A camera cradle swings between a motor and a free-running ball bearing. Design the housing for the bearing's side. Datum: the mounting face, with depth measured behind it.

- It bolts to a 5 mm thick mount with a 60 mm bore, by four M4 × 12 screws on a 74 mm circle at 60°, 150°, 240° and 330°.
- It holds a 40 × 52 × 7 mm ball bearing from 0 to 7 mm deep, bonded in.
- The shaft has a 43 mm collar that turns behind the bearing, to 10 mm deep.
- A flat battery tray, 4 mm thick, closes the back. Its three M4 × 10 screws lie on the same circle at 0°, 180° and 270°.
- Load: half of a 2 kg cradle, plus a 0.44 kg battery whose centre is 50 mm off the axis.
- Dry, under a dome; 10 a year.

The loads are small, about 10 N from the cradle and 4.3 N from the battery. What matters is that the bearing runs true to the mount. A 2 mm spigot of 59.96 mm centres the housing in the 60 mm bore, and the bearing seat is turned in the same chucking.

The seat is 52.03 mm, which leaves a film for retaining compound. The bearing stops against a lip with a 48.5 mm opening, level with the mounting face.

The turning collar sets the depth: 12 mm keeps the tray 2 mm clear of it. A 64 mm bore behind the bearing saves weight and still leaves 3 mm inside the screw threads.

All seven M4 threads go right through, so front and back screws share one drilling jig. The outside is 82 mm, which leaves 2 mm beyond the threads. 6061-T6 turns cleanly and is anodised.

The part in build123d (millimetres):

```python
"""Idler housing."""

import math
from build123d import *

PITCH = {3: 0.5, 4: 0.7, 5: 0.8, 6: 1, 8: 1.25, 12: 1.5, 20: 1}
BOND = 0.03
DRIVE_D = 82
DRIVE_PILOT_D = 60
DRIVE_BOLT_R = 37
IDLER_L = 12


def polar(radius, angle):
    return radius * math.cos(math.radians(angle)), radius * math.sin(math.radians(angle))


def hole(at, along, d, depth, **more):
    """A drilled hole, from `at` along a direction."""
    return {"at": list(Vector(at)), "along": list(Vector(along).normalized()), "d": d, "depth": depth, **more}


def tapped(at, along, size, depth, through=False, **more):
    """A tapped hole with so much full thread; a blind one is drilled two pitches deeper."""
    pitch = PITCH[size]
    return hole(at, along, round(size - pitch, 1), depth + 2 * pitch, tap=size, tap_depth=depth, through=through, **more)


def bore(holes):
    """Cuts these holes in the piece that is being built."""
    cuts = []
    for h in holes:
        mouth = Plane(h["at"], z_dir=h["along"]).offset(-h.get("clear", 0))
        cuts.append(Solid.make_cylinder(h.get("ream", h["d"]) / 2, h["depth"] + h.get("clear", 0), mouth))
        if "tap" in h:
            cuts[-1] += Solid.make_cylinder(h["tap"] / 2, h["depth"] if h["through"] else h["tap_depth"], mouth)
        if "countersink" in h:
            cuts[-1] += Solid.make_cone(h["countersink"] / 2, 0, h["countersink"] / 2, mouth)
    if cuts:
        add(cuts, mode=Mode.SUBTRACT)


def turned(*profiles):
    """Revolves a section, given as (diameter, z) points, about z in the piece that is being built."""
    with BuildSketch(Plane.XZ) as section:
        with BuildLine():
            Polyline(*[(d / 2, z) for profile in profiles for d, z in profile], close=True)
        make_face()
    revolve(section.sketch, Axis.Z)


def square(radius, first=45):
    """Four places on a bolt circle."""
    return [polar(radius, first + 90 * k) for k in range(4)]


def drive_outside(length):
    return [(DRIVE_PILOT_D - 1, 2), (DRIVE_PILOT_D - 0.04, 1.5), (DRIVE_PILOT_D - 0.04, 0), (DRIVE_D - 1, 0), (DRIVE_D, -0.5), (DRIVE_D, 0.5 - length), (DRIVE_D - 1, -length)]


FRONT_SEAT = [(53, -7.5), (52 + BOND, -7), (52 + BOND, 0), (48.5, 0), (48.5, 2)]  # for a 6808 bearing
IDLER_INSIDE = [(64, -IDLER_L), (64, -7.5), *FRONT_SEAT]
DRIVE_SCREWS = square(DRIVE_BOLT_R, 60)
TRAY_SCREWS = [polar(DRIVE_BOLT_R, angle) for angle in (0, 180, 270)]
IDLER_HOLES = [tapped((*at, 0), (0, 0, -1), 4, IDLER_L, through=True) for at in DRIVE_SCREWS + TRAY_SCREWS]

with BuildPart() as housing:
    turned(drive_outside(IDLER_L), IDLER_INSIDE)
    bore(IDLER_HOLES)

result = housing.part
```
